The hood of a small valve box is a sheet bent to a U, open at both ends, and this part closes one end for good. The hood measures 155 mm inside and 90.5 mm from its lower edge to the inside of its roof, with 10 mm inner radii at the two upper corners; three M3 screws, at the middle and 62 mm to either side, 9 mm above the lower edge, pass through the part into the tray inside and hold that end of the hood. With two to a box, 2,000 are needed a year, for an oily hall and light knocks only.

A flat blank closes the end with no bends of its own. It is DC01 sheet 1.5 mm thick, thin enough to weld at low heat and stiff enough at this size to carry the three screws.

The blank is 154.8 x 90.4 mm, so it slips into the hood with 0.1 mm to spare at sides and roof, a gap small enough to weld shut. The upper corners have the hood's 10 mm radius; the lower ones are only broken, at 1 mm.

The screw holes are 3.4 mm, which lets the welded hood settle on the tray's threads. Laser cutting gives outline and holes in one step. Tumbling takes off the burr, and the coat goes on after welding.

The part in CadQuery (millimetres):

```python
"""Box end."""

import cadquery as cq

CLEAR = {2.5: 2.9, 3: 3.4, 4: 4.5, 5: 5.5, 6: 6.6, 8: 9, 10: 11, 12: 13.5, 16: 18}

BOX_W = 158
BOX_H = 92
BOX_T = 1.5
BOX_BEND = 10
BOX_SCREWS = [(x, 9) for x in (-62, 0, 62)]
END_X, END_TOP = BOX_W / 2 - BOX_T - 0.1, BOX_H - BOX_T - 0.1

result = (
    cq.Workplane("XY")
    .box(2 * END_X, END_TOP, BOX_T, centered=(True, False, False))
    .edges("|Z").edges(">Y").fillet(BOX_BEND)
    .edges("|Z").edges("<Y").fillet(1)
    .faces(">Z").workplane(origin=(0, 0, 0))
    .pushPoints(BOX_SCREWS)
    .hole(CLEAR[3])
)
```
